This piece closes the end of a plough's hitch frame. Two per plough, 1,000 a year, the same at both ends.

Measure from the front face of the frame. The front bar, 15.9 mm thick and 47.6 high, butts against the inner face at the front. Two rails, 50.8 wide and 25.4 thick, butt against it from 15.9 to 66.7 mm and from 116.2 to 167 mm, their tops 12.7 mm below the bar's top. All are welded on. A lug 50 mm wide and 12.7 thick is welded to the top edge, centred at 95.2 mm.

A sliding carriage stops against the inner face. When it stands there and the plough hits a root, the rear rail's end lifts with up to 18 kN and also twists the piece. Outdoors, in soil and rain.

A straight piece of S355 flat bar does the job: 180 mm long, 47.6 high and 19 thick, sawn square and painted after welding. The height matches the front bar, so top and bottom edges line up in the jig. The length leaves 13 mm behind the rear rail for its weld.

The part between the rails works as a short cantilever. From the front rail's rear edge to the middle of the rear rail is 75 mm, so 18 kN gives 1.35 kN·m, or 187 MPa on this section. A 12.7 mm bar would have 281 MPa and little left for the twist before it yields at about 350. The twist is hard to work out by hand and should be tested on a welded frame.

The inner face stays plain, because the carriage stops on it.

CAD program (CadQuery, mm):

```python
"""End plate."""

import cadquery as cq

T19 = 19.05
FRAME_D, FRAME_H = 180, 47.625
END_T = T19
length = FRAME_D
width = END_T
height = FRAME_H

result = cq.Workplane("XY").box(length, width, height, centered=(False, True, True))
```
